Design the tyre for the large driven wheels of a robotic mower that climbs 55 % slopes on wet grass. The axle runs 147.5 mm over the ground. The tyre sits on a two-part rim of 262 mm diameter and about 61 mm width, whose halves are screwed together and leave a 6 mm gap at the middle between edges 3 mm thick. Each wheel bears up to 70 N and passes 20 N m at peak. The mower's flank is 47 mm inward of the wheel's mid-plane, and the deck ahead leaves a radius of 150 mm. Punctures must not stop the machine. With two wheels on each mower, 4,000 tyres are needed a year.

At 70 N a tyre needs no air, so this one is solid natural rubber, 13 mm thick under the tread, and cannot go flat. As moulded, it is 64 mm wide and 289.5 mm across the knobs; on the rim it measures 295 mm.

It is moulded with a 256 mm bore and stretched onto the 262 mm rim, so it sits tight. A central web of 6.8 mm is pinched to 6 by the rim's halves, and behind it a bead 12 mm wide hooks under their edges. The peak torque is only 20 / 0.13 = 154 N round the web, or 0.2 N for each millimetre of its length.

The mould is smaller than the running tyre, because rubber keeps its volume. The stretch would move a crown moulded at a radius of 144 mm to √(144² + 131² − 128²) = 146.7 mm, and its knobs from 147.4 to 150.1 mm. That would lift the axle 2.7 mm too high and leave no gap to the deck. So crown and knobs are moulded 2.7 mm further in. On the rim the crown comes to √(141.3² + 131² − 128²) = 144.0 mm and the knobs to 147.4 mm, which leaves 2.6 mm to the deck.

Five rows of 36 knobs bite into turf; those in the middle stand 3.4 mm over the crown, and flanks of 28° help them shed soil. The knobs point outward all round, so a plain two-part mould could not release them. The mould's tread ring opens in segments.

The model, in FreeCAD:

```python
"""Rear tyre."""

import math
import FreeCAD as App
import Part
from FreeCAD import Vector

TYRE_STRETCH = 1.022
TYRE_W = 64.0
KNOBS, KNOB_DRAFT = 36, 28.0
KNOB_ROWS = [(0, 144.7, 0, 11, 11, 0), (14, 143.6, 8, 10, 9, 0.5), (26.5, 140.1, 28, 8, 7, 0)]  # across, top radius, lean, length, width, stagger
TYRE_CROWN = [(132.8, 31.5), (136.8, 26), (140.1, 14), (141.3, 0)]  # radius, across; crown and knobs are as moulded, and the stretch onto the rim adds 2.7 to their radii
TYRE_SEAT_R, TYRE_WEB, TYRE_PINCH = 131.0, 6.0, 0.4  # rim and inner plate pinch the web from both sides
TYRE_WEB_DEEP, TYRE_BEAD_DEEP = 4.0, 10.0  # from the seat; the web is 1 deeper than the edges that pinch it
SIDES = (-1, 1)  # left, right


def tan(degrees):
    return math.tan(math.radians(degrees))


def frustum(length, width, z0, z1, less):
    """A rectangle at z0 that has lost less on each side at z1."""
    a, b = length / 2, width / 2
    wedge = Part.makeWedge(-a, 0, -b, less - b, less - a, a, abs(z1 - z0), b, b - less, a - less)
    wedge = wedge.rotated(Vector(0, 0, 0), Vector(1, 0, 0), 90 if z1 > z0 else -90)
    return wedge.translated(Vector(0, 0, z0))


def knobs(rows, count, notched=False):
    """The tread blocks of a tyre about z. The middle row is dimpled; if notched, so is the next, toward one corner."""
    origin = Vector(0, 0, 0)
    out = []
    for row, (across, top, lean, length, width, stagger) in enumerate(rows):
        flare = 5.5 * tan(KNOB_DRAFT)
        stud = frustum(width - 0.8 + 2 * flare, length - 0.8 + 2 * flare, -5.5, 0, flare)
        if not across:
            stud = stud.cut(frustum(4.6, 4.6, 0.5, -1.2, 0.9))
        for side in SIDES if across else (1,):
            one = stud
            if notched and row == 1:
                one = stud.cut(frustum(7, 4, 0.5, -1.2, 0.9).translated(Vector(side * 2.4, 1, 0)))
            one = one.rotated(origin, Vector(0, 1, 0), 90 - side * lean).translated(Vector(top, 0, side * across))
            out += [one.rotated(origin, Vector(0, 0, 1), 90 + 360 * (k + stagger) / count) for k in range(count)]
    return out


def make_rear_tyre():
    crown = TYRE_CROWN + [(r, -z) for r, z in TYRE_CROWN[-2::-1]]
    seat = round(TYRE_SEAT_R / TYRE_STRETCH, 1) - 0.2
    inside = [(seat, TYRE_W / 2), (seat, TYRE_WEB / 2 + TYRE_PINCH), (seat - TYRE_WEB_DEEP, TYRE_WEB / 2 + TYRE_PINCH), (seat - TYRE_WEB_DEEP - 1, TYRE_WEB), (seat - TYRE_BEAD_DEEP, TYRE_WEB)]
    arcs = [
        (crown[0], (135.2, 29.2), crown[1]),
        (crown[1], crown[3], crown[5]),
        (crown[5], (135.2, -29.2), crown[6]),
    ]
    edges = [Part.Arc(*[Vector(r, 0, z) for r, z in arc]).toShape() for arc in arcs]
    line = [crown[6]] + [(r, -z) for r, z in inside] + inside[::-1] + [crown[0]]
    edges += Part.makePolygon([Vector(r, 0, z) for r, z in line]).Edges
    tyre = Part.Face(Part.Wire(edges)).revolve(Vector(0, 0, 0), Vector(0, 0, 1), 360)
    return tyre.fuse(knobs(KNOB_ROWS, KNOBS, notched=True)).removeSplitter()


result = make_rear_tyre()
Part.show(result)
```
